A bundle of hoses and fibre hangs beside a robot's elbow on an M8 rod. This part carries the rod from a pad on top of the elbow.

Datum: the centre of the pad, x forward, y to the left, z up.

- The pad is 84 x 48 mm and has four M6 threads on 56 x 24 mm, the longer sides along x.
- The upright rod is at x −20, y −184, clamped by a nut above and one below. The lower nut bears at z 126.
- The robot's lower arm swings past on the right. Nothing may reach beyond y −220.
- About 1.3 m of bundle hangs here, at roughly 1 kg a metre. With whipping and snags, allow 100 N downward.
- Spatter and dust. One per robot, 200 a year.

Sideways and upward in one piece means a joggle: a level foot, a slope, and a level end for the nuts. Two opposite bends of 48° make it from a single laser-cut blank of 5 mm S355, with no weld.

The foot is 84 mm wide. The slope starts 42 mm from the pad's centre and rises 126 mm over 114 mm. The upper end is 90 mm wide and shifted back, so that the 9 mm rod hole at x −20 has metal on all sides. It stops at y −212, 8 mm inside the limit.

The foot is loaded most where it leaves the pad, at y −24. The rod hangs 160 mm beyond that edge: 100 x 160 / (84 x 5² / 6) = 46 MPa. The inside bend radius is 10 mm, twice the thickness.

The part in CadQuery (millimetres):

```python
"""Hanger bracket."""

import math
import cadquery as cq

HANGER_AT = (-20, -184)
HANGER_RISE = 126
HANGER_T = 5
LINK_D = 8
HANGER_BENDS, HANGER_R, HANGER_TIP = (-42, -156), 10, -212
HANGER_SLOPE = math.atan2(HANGER_RISE, HANGER_BENDS[0] - HANGER_BENDS[1])
HANGER_PLAN = [(-76, HANGER_TIP), (14, HANGER_TIP), (14, -142), (42, -56), (42, 22), (-42, 22), (-42, -56), (-76, -142)]

t, r, (low, high), heel = HANGER_T, HANGER_R, HANGER_BENDS, HANGER_PLAN[4][1]
shift = t * math.tan(HANGER_SLOPE / 2)
slope = cq.Plane(origin=(0, low, 0), xDir=(1, 0, 0), normal=(0, math.sin(HANGER_SLOPE), math.cos(HANGER_SLOPE)))
near = cq.selectors.NearestToPointSelector

# The bent strip, seen from the side
strip = (
    cq.Workplane("YZ")
    .polyline([(HANGER_TIP, HANGER_RISE), (high, HANGER_RISE), (low, 0), (heel, 0), (heel, t), (low + shift, t),
               (high + shift, HANGER_RISE + t), (HANGER_TIP, HANGER_RISE + t)])
    .close()
    .extrude(100, both=True)
    .edges(near((0, high, HANGER_RISE)) + near((0, low + shift, t)))
    .fillet(r)
    .edges(near((0, low, 0)) + near((0, high + shift, HANGER_RISE + t)))
    .fillet(r + t)
)

# Its outline, square to the slope
plan = (
    cq.Workplane(slope)
    .polyline([(x, (y - low) / math.cos(HANGER_SLOPE)) for x, y in HANGER_PLAN])
    .close()
    .extrude(100, both=True)
)

result = (
    strip.intersect(plan)
    .edges("|Z")
    .fillet(4)
    .copyWorkplane(cq.Workplane("XY", origin=(0, 0, HANGER_RISE + t)))
    .rarray(56, 24, 2, 2)
    .hole(6.6)
    .copyWorkplane(cq.Workplane("XY", origin=(0, 0, HANGER_RISE + t)))
    .pushPoints([HANGER_AT])
    .hole(LINK_D + 1)
)
```
